On top of a swivelling head sits a cap with an angle sensor, which must be concentric with the head and 3 mm above its top face. The head has a 31.98 mm bore, in which a ball bearing's outer ring lies 2 mm below that face; the inner ring, 24 mm across, doesn't turn with the head. A plug of 23 mm diameter stands up through the middle and must stay free. The cap has a 28 mm bore from below and is 36 mm round outside. Needed: one part that centres the cap and keeps the bearing from rising. It is handled gently, indoors, and 150 are made a year.

Centring two bores of different size calls for a ring with a spigot on each side. The lower spigot is 31.97 mm for the head's 31.98 mm bore, and 2 mm long, so it just reaches the bearing's outer ring. The upper one is 27.97 mm for the cap, also 2 mm long. Between them a flange 3 mm thick sets the sensor's height, and its 36 mm diameter continues the cap's outline.

The bore is 25 mm. This passes the 23 mm plug with 1 mm all round and keeps the ring off the bearing's inner ring, which would otherwise rub.

I turn it from 6061 tube, which wastes little, and chamfer both spigots 0.3 mm to find their bores. It is tumbled and anodised, with the fits masked: a coating would use up the 0.01 mm of play in the head.

CAD program (CadQuery, mm):

```python
"""Cap ring. Centres the top cap on the head and keeps the upper bearing in."""

import cadquery as cq

SLIP = 0.03  # comes off a spigot or shaft that is pushed in by hand
LINK_R = 18
HEAD_BEARING = (20, 32, 7)  # 6804
RING_T = 3
RING_SPIGOT = 2
TOP_CAP_BORE = 28

low, high = (HEAD_BEARING[1] - SLIP) / 2, (TOP_CAP_BORE - SLIP) / 2
top = RING_T + RING_SPIGOT

result = (
    cq.Workplane("XZ")
    .polyline([
        (12.5, -RING_SPIGOT), (low - 0.3, -RING_SPIGOT), (low, 0.3 - RING_SPIGOT), (low, 0), (LINK_R, 0), (LINK_R, RING_T),
        (high, RING_T), (high, top - 0.3), (high - 0.3, top), (12.5, top),
    ])
    .close()
    .revolve(360, (0, 0, 0), (0, 1, 0))
)
```
